Design the lower half of a clamp that holds a 96-well PCR plate flat for a robot. Datum: plate centre, deck underside.

- Deck: 118 x 78 mm, 0.6 to 1.2 mm thick, resting level here.
- Tubes: 6.0 mm diameter, 12 x 8 at 9 mm, reaching 16.2 mm down; leave 11 mm free. Centre the plate within 0.3 mm; hot, its end wells move out 0.3 mm.
- Upper plate: locate it by its corner notches, walls at x ±59.78 and y ±27.64, inside radius 1.1. Its top is at z 6.0 on a 0.7 mm deck.
- Four sprung 2 mm steel balls stand 0.7 mm out of the x walls at y ±37, z 3.6 on that deck: 4.5 N out, 7.5 N flush. Use them to pull the upper plate down with 5 N or more, releasing below 30 N.
- Outline: 127.76 x 85.48 mm, +x+y corner cut 6.5 mm at 45°.

Wiped with ethanol. Limit 90 g; 500 a year.

The part has to support a thin deck, centre it without trapping it, and turn sideways ball force into downward pull.

I mill it from 6061-T6 plate and hard anodise it, because steel balls rub on it. A 3 mm floor leaves 13.2 mm of tube free. Four 6.2 mm holes at the middle centre the plate. Four slots, 6.2 x 7 mm, square it and allow growth lengthwise; the other 88 holes are 7 mm.

Corner posts, 4 x 15 mm before the corner cut, rise 6 mm above the floor and clear the notches by 0.1 mm. Their 1 mm corners follow the notch radius.

Each post has a conical ramp, 30 degrees from the upright and 0.8 mm deep. With friction 0.2 the balls pull down with 4 x 5.1 x tan(18.7°) = 7 N and release at about 23 N. A 2 mm cross hole clears the lower part of each ball, and a 0.3 mm chamfer on top leads the balls in. A 60 degree dovetail cutter reaches the ramps from the open inner side.

CAD program (build123d, mm):

```python
"""Base frame. Here z = 0 is its underside; the brief's datum, the deck underside, is at z = 3."""

from math import radians, tan
from build123d import *

LENGTH, WIDTH = 127.76, 85.48  # ANSI/SLAS 1 footprint
COLUMNS, ROWS, PITCH = 12, 8, 9  # ANSI/SLAS 4 well positions
CORNER_CUT = 6.5  # marks well A12
CORNER_R = 0.4
EDGE_BREAK = 0.2
FLOOR = 3
HEIGHT = 9
POST_X, POST_Y = 4, 15
POST_R = 1  # clears the radius in the notch
POST_CHAMFER = 0.3  # leads the balls in
TUBE_HOLE = 7  # leaves a 0.2 ml PCR tube room to move outward when the plate is hot
DATUM_HOLE = 6.2  # four holes at the middle centre the plate; slots of this width at D1, E1, D12, E12 square it
LEAD_IN = 0.5  # where the tubes enter the holes
SEAT_D = 2  # cross hole in each post, which a ball clicks into
SEAT_Z = 6
DETENT_Y = 37
RAMP_ANGLE = 30  # from the upright
RAMP_DEPTH, RAMP_R = 0.8, 3  # at its foot
RAMP_CREST = 7.65  # height at which it runs out in the post's face
RAMP_SLOPE = tan(radians(RAMP_ANGLE))
RAMP_X = LENGTH / 2 - POST_X + RAMP_DEPTH - RAMP_R
RAMP_Z = RAMP_CREST - RAMP_DEPTH / RAMP_SLOPE
DETENTS = [(end, side * DETENT_Y) for end in (-1, 1) for side in (-1, 1)]
WELLS = [((column - (COLUMNS - 1) / 2) * PITCH, (row - (ROWS - 1) / 2) * PITCH)
         for row in range(ROWS) for column in range(COLUMNS)]
DATUM_WELLS = [(x, y) for x, y in WELLS if abs(y) < PITCH and abs(x) < PITCH]
SLOT_WELLS = [(x, y) for x, y in WELLS if abs(y) < PITCH and abs(x) == (COLUMNS - 1) / 2 * PITCH]
FREE_WELLS = [well for well in WELLS if well not in DATUM_WELLS + SLOT_WELLS]


def footprint(length=LENGTH, width=WIDTH, cut=CORNER_CUT):
    """A rectangle with the corner at A12 cut off."""
    with BuildSketch() as plan:
        Rectangle(length, width)
        chamfer(plan.vertices().sort_by(Axis((0, 0, 0), (1, 1, 0)))[-1], cut)
    return plan.sketch


def floor_plan():
    with BuildSketch() as plan:
        add(footprint())
        fillet(plan.vertices(), CORNER_R)
    return plan.sketch


def post_plan():
    with BuildSketch() as plan:
        add(footprint())
        Rectangle(LENGTH - 2 * POST_X, WIDTH, mode=Mode.SUBTRACT)
        Rectangle(LENGTH, WIDTH - 2 * POST_Y, mode=Mode.SUBTRACT)
        fillet(plan.vertices().sort_by_distance((0, 0, 0))[4:], CORNER_R)
        fillet(plan.vertices().sort_by_distance((0, 0, 0))[:4], POST_R)
    return plan.sketch


with BuildPart() as base:
    extrude(floor_plan(), FLOOR)
    extrude(post_plan(), HEIGHT)
    chamfer(base.edges().group_by(Axis.Z)[-1], POST_CHAMFER)
    with BuildSketch():
        with Locations(FREE_WELLS):
            Circle(TUBE_HOLE / 2)
        with Locations(DATUM_WELLS):
            Circle(DATUM_HOLE / 2)
        with Locations(SLOT_WELLS):
            SlotOverall(TUBE_HOLE, DATUM_HOLE)
    extrude(amount=FLOOR, mode=Mode.SUBTRACT)
    floor = base.faces().filter_by(Plane.XY).sort_by(Axis.Z)[1]
    chamfer(floor.inner_wires().edges(), LEAD_IN)
    chamfer(base.edges().group_by(Axis.Z)[0], EDGE_BREAK)
    with Locations([(end * RAMP_X, y, RAMP_Z) for end, y in DETENTS]):
        Cone(RAMP_R, 0, RAMP_R / RAMP_SLOPE, align=(Align.CENTER, Align.CENTER, Align.MIN), mode=Mode.SUBTRACT)
    with BuildSketch(Plane.YZ), Locations((-DETENT_Y, SEAT_Z), (DETENT_Y, SEAT_Z)):
        Circle(SEAT_D / 2)
    extrude(amount=LENGTH / 2, both=True, mode=Mode.SUBTRACT)

result = base.part
```
